This is the moving rod of an electric leg with 300 mm of stroke, driven by a ball screw that reaches up inside it. Take the shoulder at the piston as datum.

- Piston end: an M36 × 1.5 thread, 16 mm deep.
- Yoke end: a seat 387 mm above the datum, then an M36 × 1.5 thread that ends 16 mm beyond it.
- Inside: a 25 mm screw, steadied by a plastic sleeve of 29.7 mm that runs in the rod.
- Outside: a composite bush for a 45 f7 shaft, and a rubber wiper. With the leg retracted, the wiper ends 28 mm short of the yoke's seat.
- Loads: 9 kN, push and pull, and 16 N m of twist.
- Both threads are tightened to 150 N m.
- It must resist wear and rust for years of daily use.
- 180 a year.

A hard, smooth outside and a clear bore describe hollow hardened shafting, so I start from 45 × 30 mm stock. The 30 mm bore gives the sleeve 0.3 mm of play.

Both ends are turned to M36 × 1.5 over 16 mm, with a 3 mm relief so that the shoulders seat. The relief is the weakest section: 33.75 mm outside and 30 inside leave 188 mm². Tightening to 150 N m pulls it with about 21 kN, or 110 MPa, and the leg's 9 kN adds 48 MPa at most.

The rod is ground centreless to 44.93 mm, then takes 15 µm of hard chrome against wear and rust. It ends at 44.96 mm, inside 45 f7.

Tightening to 150 N m needs a spanner. Two flats, 41 mm across and 12 mm long, lie right under the yoke's seat. That is inside the 28 mm that never reaches the wiper during the stroke.

The model, in FreeCAD:

```python
"""Rod. z counts up from the leg's lower joint, with the leg retracted; the datum, the shoulder at the piston, lies at z = NECK_TOP."""

import FreeCAD as App
import Part
from FreeCAD import Vector

LEG_SHORT = 774  # joint to joint, retracted
ROD_YOKE_H = 70
ROD_D, ROD_BORE, ROD_THREAD, ROD_END, ROD_RELIEF = 45, 30, (36, 1.5), 16, 3
ROD_PLAY, ROD_CHROME = 0.04, 0.015  # ground and chromed, the rod ends at 45 f7, the shaft for a wrapped bush ISO 3547
ROD_GROUND = ROD_D - ROD_PLAY - 2 * ROD_CHROME
ROD_FLATS, ROD_FLATS_L = 41, 12  # for a spanner; they stay outside the wiper over the whole stroke
NECK_TOP = 317


def turned(*points, edge=0.5):
    """Half section through (diameter, z), anticlockwise. Square outside corners get the edge break, or the chamfer that a third number gives."""
    corners, out = [Vector(p[0] / 2, 0, p[1]) for p in points], []
    for k, b in enumerate(corners):
        before, after = corners[k - 1] - b, corners[(k + 1) % len(corners)] - b
        size = points[k][2] if len(points[k]) > 2 else edge
        square = abs(before.dot(after)) < 1e-9 and before.cross(after).y > 0
        if b.x and size and square and min(before.Length, after.Length) > 1.9 * size:
            out += [b + before.normalize() * size, b + after.normalize() * size]
        else:
            out.append(b)
    return Part.Face(Part.makePolygon(out + out[:1]))


ROD_TOP = LEG_SHORT - ROD_YOKE_H

(thread, pitch), relief = ROD_THREAD, ROD_RELIEF
root = thread - 1.5 * pitch
low = [(thread, NECK_TOP - ROD_END, 1), (thread, NECK_TOP - relief, 0), (root, NECK_TOP - relief), (root, NECK_TOP), (ROD_GROUND, NECK_TOP)]
top = [(ROD_GROUND, ROD_TOP, 1), (root, ROD_TOP), (root, ROD_TOP + relief), (thread, ROD_TOP + relief, 0), (thread, ROD_TOP + ROD_END, 1)]
profile = turned((ROD_BORE, NECK_TOP - ROD_END), *low, *top, (ROD_BORE, ROD_TOP + ROD_END))
rod = profile.revolve(Vector(0, 0, 0), Vector(0, 0, 1), 360)
for x in (ROD_FLATS / 2, -ROD_FLATS / 2 - ROD_D):
    rod = rod.cut(Part.makeBox(ROD_D, ROD_D, ROD_FLATS_L, Vector(x, -ROD_D / 2, ROD_TOP - ROD_FLATS_L)))

result = rod
Part.show(result)
```
